We need a cover for a pocket-sized satellite that slides out of a larger one. Its case has a rim of 49.5 × 83.5 mm with R3 corners, and M1.6 threads at (±20, ±37). Coordinates are from the rim's centre, with heights above the rim.

A sprung wire antenna must work through the cover. Its coil, 3.9 mm across, lies along x from 6.1 to 13.0 at y = 34.5, and its top stands 0.85 mm high. From the coil a 0.4 mm wire runs 72 mm toward −y at x = 12.8. Folded, it rises from 0.65 mm at the coil to 1.7 mm at its tip, where it bears on the bay's roof 1.9 mm above the rim. Once outside, it swings up through 90 degrees.

The cover slides under that roof without touching it, screws included. Range −20 to 60 °C; two a year.

The roof leaves 1.9 mm. A 1.5 mm plate keeps 0.4 mm of air above it and is still thick enough to sink the screw heads: a 3.6 mm countersink on a 1.8 mm hole goes 0.9 mm deep and leaves 0.6 mm of land.

The coil and the folded wire lie partly within that thickness, so the plate is cut away for them. A window clears the coil by 1 mm in front and behind. From it a slot 1.6 mm wide gives the wire 0.6 mm on each side and runs 1 mm past its tip. The wire can then swing straight up with nothing to catch it. The slot stops 3.2 mm before the edge, so the rim stays closed.

It is a flat outline with openings, so I laser-cut it from 6061-T6, countersink four holes and anodise it.

The model, in build123d:

```python
"""Femtosat lid. Has a window over the whip's coil and a slot in which the whip lies"""

import math
from build123d import *

SHEET = 1.5
SEAM = 0.1
END = 6.75  # from the larger satellite's lower end up to its floor plate
DECK = END + SHEET  # and to that plate's inner face
CLEAR = {1.6: 1.8, 2: 2.4, 3: 3.4}
CSK = 3.6
END_GAP = 20
FEMTO_W, FEMTO_L, FEMTO_H, FEMTO_R = 49.5, 83.5, 15.5, 3
FEMTO_SCREWS = [(sx * 20, sy * 37) for sx in (1, -1) for sy in (1, -1)]
BAY_PLAY = 0.5
BAY_FLOOR = 2
LID_T = 1
BAY_TOP = DECK + END_GAP - LID_T
BAY_H = FEMTO_H + BAY_PLAY + BAY_FLOOR
BAY_Z = BAY_TOP - BAY_H
FEMTO_Z = BAY_Z + BAY_FLOOR + SEAM
WHIP_AT = (6.3, 34.5, 12.9)
WHIP_WIRE = 0.4
WHIP_R = 1.75
WHIP_PITCH = 0.7
WHIP_L = 72
WHIP_FOLD = 90
WHIP_SLOT = 1.6
WHIP_ROOM = 1
WHIP_RISE = math.degrees(math.asin((BAY_TOP - FEMTO_Z - WHIP_AT[2] - WHIP_R - WHIP_WIRE / 2) / WHIP_L))  # its tip bears on the bay's lid
WHIP_TURN = 9 * 360 + WHIP_FOLD - WHIP_RISE
WHIP_H = WHIP_PITCH * WHIP_TURN / 360
DOWN = (Align.CENTER, Align.CENTER, Align.MAX)


def bore(d, depth, lead_in=0):
    """A round hole, down from each place in hand."""
    Cylinder(d / 2, depth, align=DOWN, mode=Mode.SUBTRACT)
    if lead_in:
        Cone(d / 2, d / 2 + lead_in, lead_in, align=DOWN, mode=Mode.SUBTRACT)


def countersunk(depth, d=CLEAR[1.6]):
    bore(d, depth, (CSK - d) / 2)


def on(z, points):
    return Locations(*[(x, y, z) for x, y in points])


def span(x0, x1, y0, y1, radius=0, mode=Mode.ADD):
    """A rectangle by its sides."""
    with Locations(((x0 + x1) / 2, (y0 + y1) / 2)):
        if radius:
            RectangleRounded(abs(x1 - x0), abs(y1 - y0), radius, mode=mode)
        else:
            Rectangle(abs(x1 - x0), abs(y1 - y0), mode=mode)


(x, y, _), reach = WHIP_AT, WHIP_R + WHIP_WIRE / 2 + WHIP_ROOM
with BuildPart() as lid:
    with BuildSketch():
        RectangleRounded(FEMTO_W, FEMTO_L, FEMTO_R)
        span(x - WHIP_ROOM, x + WHIP_H + WHIP_SLOT / 2, y - reach, y + reach, mode=Mode.SUBTRACT)
        span(x + WHIP_H - WHIP_SLOT / 2, x + WHIP_H + WHIP_SLOT / 2, y - WHIP_L - WHIP_ROOM, y, mode=Mode.SUBTRACT)
    extrude(amount=SHEET)
    with on(SHEET, FEMTO_SCREWS):
        countersunk(SHEET)

result = lid.part
```
